The drone's hub needs a lid against rain from above and sun. Heights count from the plane of the arm axes, x and y from the hub's centre.

The hub's outline has corners at (±184, ±52), (±166, ±120), (±115, ±157) and (±48, ±144). The lower plate lies 2 mm inside it, top at −20; the upper plate lies 9 mm inside, top at 22. Four posts with M4 threads end at 61.5, at (±60, ±76). The flight controller in the middle reaches 52.

Six 30 mm arm tubes leave at 30°, 90° and so on. A lead grommet 20 mm wide leaves towards +x at y = −26, from −20 up to −6. An antenna boom 15 mm wide, top at 0, runs parallel to the 210° arm, 34 mm to its clockwise side seen from above. The lid must lift straight off with all of these in place. 100 a year.

At 100 a year a thin shell this size suits thermoforming over a simple mould, with the openings routed afterwards. ASA stands sun and rain without paint.

The shell follows the hub's outline and is 1.5 mm thick. Its sides lean in 7 mm over 52 mm of height, nearly 8°, so it leaves the mould easily and still clears the upper plate. Above that, creases lead in facets to a flat roof at 63. The roof's underside rests on the posts at 61.5, 9.5 mm above the flight controller, with four 4.5 mm screw holes.

Every other opening is a notch from the rim, so the canopy lifts off over arms and leads. The arm notches are 44 mm wide and end at 20, which leaves 7 mm beside each tube and 5 mm above it. The grommet fills its own 20 mm notch, and the boom gets 24 mm. The rim stops 3 mm above the lower plate.

The model, in CadQuery:

```python
"""Canopy."""

import cadquery as cq

ARM_ANGLES = (30, 90, 150, 210, 270, 330)
CORNERS = ((1, 1), (-1, 1), (-1, -1), (1, -1))
CLEAR = {3: 3.4, 4: 4.5, 5: 5.5}  # ISO 273 medium clearance holes
HUB_GAP = 40
PLATE_IN = HUB_GAP / 2
HUB_QUARTER = ((184, 52), (166, 120), (115, 157), (48, 144))
HUB_CORNER_R = 12
CLAMP_CORNER_R = 175
CANOPY_ROWS = ((0, -17), (7, 35), (11, 42), (19, 46), (58, 63))
CANOPY_WALL = 1.5
CANOPY_TOP = CANOPY_ROWS[-1][1]  # flat roof
ARM_NOTCH_W, ARM_NOTCH_Z = 44, 20
SMALL_NOTCH_W, SMALL_NOTCH_Z = 20, -6
LEAD_NOTCH_Y = -26
CANOPY_POST_AT = (60, 76)
BOOM_ARM = 3
BOOM_Y = -34
BOOM_H = 20


def four(x, y):
    return [(sx * x, sy * y) for sx, sy in CORNERS]


def shifted(points, by, closed=True):
    """A polyline moved to its left, with mitred corners."""
    points = [cq.Vector(*p) for p in points]
    pairs = list(zip(points, points[1:] + points[:1]))[:None if closed else -1]
    normals = [cq.Vector(a.y - b.y, b.x - a.x).normalized() for a, b in pairs]
    around = zip(normals[-1:] + normals, normals) if closed else zip(normals[:1] + normals, normals + normals[-1:])
    return [(p + (a + b) * (by / (1 + a.dot(b)))).toTuple()[:2] for p, (a, b) in zip(points, around)]


def hub_outline(inset, z=0):
    quarter = list(HUB_QUARTER)
    half = quarter + [(-x, y) for x, y in reversed(quarter)]
    points = shifted(half + [(-x, -y) for x, y in half], inset)
    outline = cq.Wire.makePolygon([cq.Vector(x, y, z) for x, y in points], close=True)
    return outline.fillet2D(HUB_CORNER_R, outline.Vertices())


def canopy_form(wall=0, below=0):
    rows = shifted(CANOPY_ROWS + ((CANOPY_ROWS[-1][0] + 10, CANOPY_TOP),), -wall, closed=False)[:-1]
    (i0, z0), (i1, z1) = rows[:2]
    rim = CANOPY_ROWS[0][1] - below
    rows[0] = (i0 + (i1 - i0) * (rim - z0) / (z1 - z0), rim)
    form = cq.Solid.makeLoft([hub_outline(inset, z) for inset, z in rows], True)
    return cq.Workplane(obj=form)


def canopy_notches():
    """Each notch in the rim: its direction, sideways offset, width and top."""
    return [*[(a, 0, ARM_NOTCH_W, ARM_NOTCH_Z) for a in ARM_ANGLES], (0, LEAD_NOTCH_Y, SMALL_NOTCH_W, SMALL_NOTCH_Z),
            (ARM_ANGLES[BOOM_ARM], BOOM_Y + 3, SMALL_NOTCH_W + 4, BOOM_H - PLATE_IN + 1)]


canopy = canopy_form().cut(canopy_form(CANOPY_WALL, below=1))
for angle, offset, width, top in canopy_notches():
    notch = (
        cq.Workplane("XY")
        .box(100, width, 60, centered=(True, True, False))
        .translate((CLAMP_CORNER_R, offset, top - 60))
        .rotate((0, 0, 0), (0, 0, 1), angle)
    )
    canopy = canopy.cut(notch)
canopy = canopy.cut(
    cq.Workplane("XY", origin=(0, 0, CANOPY_TOP))
    .pushPoints(four(*CANOPY_POST_AT))
    .circle(CLEAR[4] / 2)
    .extrude(-5)
)

result = canopy
```
